One of two uprights that carry laptop shelves on a mobile robot. Students must be able to drill it anywhere with hand tools. Heights are from its foot, which stands on a flat rail 36 mm wide.
- Top shelf: rests on the upright's end, 857 mm up.
- Middle shelf: the upright passes through an opening that leaves it 39 mm across the robot and 33 mm fore and aft.
- Brackets on front and rear faces, bolted through on the centreline: M5 at 54 and 161; M4 at 288, 328, 801 and 841.
- Crossbar angle on the inner face, bolted through sideways: M5 at 195 and 221.
- Load: half of a 100 N push straight down on the shelf's edge, 201 mm ahead of the upright's centreline.
- The top should move by no more than 10 mm.
- 100 a year.

Hand tools and free drilling point to wood. Planed pine is light, cheap and straight enough over 857 mm, and it needs only a saw and a drilling jig.

I make it 36 mm across the robot, to match the rail, and 30 mm deep. That passes the middle shelf's opening with 3 mm to spare each way.

The push gives 50 N x 201 mm = 10 N m along the whole length. At a 5.5 mm bolt hole the section modulus is 4,575 mm³, so the stress is 2.2 MPa, very little for pine. Stiffness is the closer question: with 10 GPa the top moves about 4.6 mm, within the 10 allowed.

All holes go right through, 5.5 mm for M5 and 4.5 mm for M4, so that bolts clamp the brackets from both sides and no thread depends on the wood. The sideways pair lies between the fore-and-aft ones, at least 34 mm from any of them.

The part in build123d (millimetres):

```python
"""Right post."""

from build123d import *

STRIP = 2
PLATE = 3
CLEAR = {2.5: 2.6, 3: 3.4, 4: 4.5, 5: 5.5, 6: 6.6}  # holes for rivets and screws
DECK_TOP = 277
POST_X, POST_Y, POST_W, POST_D = 162, -55, 36, 30
RAIL_HIGH = 24
POST_Z = DECK_TOP + RAIL_HIGH
POST_IN = POST_X - POST_W / 2
BAR_Z = 456
BAR_HIGH = 14
MID_Z = 645
TOP_Z = 1158
BRACKET = dict(t=PLATE, r=6, wide=22, upright=203, foot=135, upright_holes=(54, 161), foot_holes=(18, 100), d=5)
SHELF_ANGLE = dict(t=PLATE, r=3, wide=20, upright=64, foot=50, upright_holes=(16, 56), foot_holes=(19, 42), d=4)
BAR_ANGLE = dict(t=STRIP, r=2, wide=16, upright=60, foot=48, upright_holes=(26, 52), foot_holes=(15, 39), d=5)
RIGHT = (1, 0, 0)
BOTH = (-1, 1)
ON = (Align.CENTER, Align.CENTER, Align.MIN)
UNDER = (Align.CENTER, Align.CENTER, Align.MAX)
FLIP = Rot(180, 0, 0)


def at(point, normal, along=None):
    """A place on a face, its z pointing out of the face."""
    return Plane(point, x_dir=along, z_dir=normal).location


POSTS = [Pos(s * POST_X, POST_Y, POST_Z) for s in BOTH]
CROSSBAR = Pos(0, POST_Y, BAR_Z)
BRACKETS = [post * Rot(0, 0, turn) * Pos(POST_D / 2, 0) for post in POSTS for turn in (-90, 90)]
MID_ANGLES, TOP_ANGLES = [[Pos(0, 0, z - POST_Z) * place * FLIP for place in BRACKETS] for z in (MID_Z, TOP_Z)]
BAR_ANGLES = [CROSSBAR * Rot(0, 0, turn) * Pos(-POST_IN, 0, BAR_HIGH) for turn in (0, 180)]


def upright_holes(angle, places):
    return [place * at((angle["t"], 0, z), RIGHT) for place in places for z in angle["upright_holes"]]


def behind(spots, grip):
    """The same holes, seen from the far side of a stack that is grip thick."""
    return [spot * Pos(0, 0, -grip) * FLIP for spot in spots]


BRACKET_BOLTS = upright_holes(BRACKET, BRACKETS[::2])
MID_POST_BOLTS, TOP_POST_BOLTS = [upright_holes(SHELF_ANGLE, angles[::2]) for angles in (MID_ANGLES, TOP_ANGLES)]
BAR_POST_BOLTS = behind(upright_holes(BAR_ANGLE, BAR_ANGLES), STRIP + POST_W)


def drill(place, spots, d, deep):
    """Cuts the holes of a pattern in the piece that stands at place."""
    with Locations(*[place.inverse() * spot for spot in spots]):
        Cylinder(d / 2, deep, align=UNDER, mode=Mode.SUBTRACT)


lead_bolts = ()

with BuildPart() as post:
    Box(POST_W, POST_D, TOP_Z - POST_Z, align=ON)
    drill(POSTS[0], [*BRACKET_BOLTS[:2], *BAR_POST_BOLTS[:2], *lead_bolts], CLEAR[5], 40)
    drill(POSTS[0], MID_POST_BOLTS[:2] + TOP_POST_BOLTS[:2], CLEAR[4], 40)

result = post.part
```
